The pistol grip of a hand-guided welding gun has an open front that needs closing. The opening's rim is 60 wide and 72 high with 8 mm outer corners. From its centre, four bosses at (±24, ±30) are bored for 2.9 mm tapping screws.

Two bought parts sit in the front. A programme display has a body of 34 x 18 mm, centred 13 above the middle; its catches hold 2 mm behind its bezel. A push button with a 12 mm threaded barrel and a nut 15 across flats sits 15 below the middle. The operator presses it with a gloved finger for each weld, all day, close to spatter. One per machine, 60 a year.

The display's catches want a 2 mm panel, and the button needs something that does not flex or creep under its nut. Aluminium sheet, 5052-H32, gives both and stands spatter better than plastic would.

It is a flat blank, 60 x 72 with 8 mm corners, flush with the rim so that no edge catches a glove. Everything is cut by laser in one go: the 34.2 x 18.2 window, a 12.2 mm hole for the button and four 3.4 mm holes. The screw holes have half a millimetre of play, because bosses in a plastic housing are not placed as exactly as laser-cut holes.

Between window and button hole there are 12.8 mm of sheet, so the nut seats fully behind the panel. There is no bend and no thread. It is painted, except round the window.

The window is 0.2 mm larger each way than the display's body. One exactly as large as the body would not take it: some 0.07 mm of paint on each edge would leave it about 0.14 too small. Nor would the catches snap in over paint: with paint on both faces the sheet is about 2.14 thick, and they hold at 2. So for painting the window is masked on both faces, to 2.5 mm beyond its edges. The edges then stay bare and leave 0.2 mm of play, and the catches find 2 mm of sheet. The bezel reaches 1.9 mm past the edges and lies wholly on bare sheet; with paint under its rim it would stand 0.07 off, and the catches would not reach. A bare strip about 0.6 mm wide shows round the bezel, which this alloy stands.

The part in OpenSCAD (millimetres):

```openscad
// Grip cover.

$fn = 96;

CLEARANCE_M3 = 3.4;  // ISO 273, medium

GRIP_BOX = [90, 60, 72];
COVER_T = 2;
COVER_R = 8;
COVER_SCREW = [24, 30];
DISPLAY = [34, 18];
DISPLAY_Z = 13;
TRIGGER_Z = -15;
TRIGGER_D = 12;
DISPLAY_PLAY = 0.2;  // the window's edges, and 2.5 round them on both faces, are masked for painting

module corners(x, y) {
    for (sx = [-1, 1], sy = [-1, 1])
        translate([sx * x, sy * y])
            children();
}

module rounded_rectangle(x, y, r) {
    offset(r = r)
        square([x - 2 * r, y - 2 * r], center = true);
}

module cover() {
    linear_extrude(height = COVER_T)
        difference() {
            rounded_rectangle(GRIP_BOX[1], GRIP_BOX[2], COVER_R);
            corners(COVER_SCREW[0], COVER_SCREW[1])
                circle(d = CLEARANCE_M3);
            translate([0, DISPLAY_Z])
                square([DISPLAY[0] + DISPLAY_PLAY, DISPLAY[1] + DISPLAY_PLAY], center = true);
            translate([0, TRIGGER_Z])
                circle(r = TRIGGER_D / 2 + 0.1);
        }
}

cover();
```
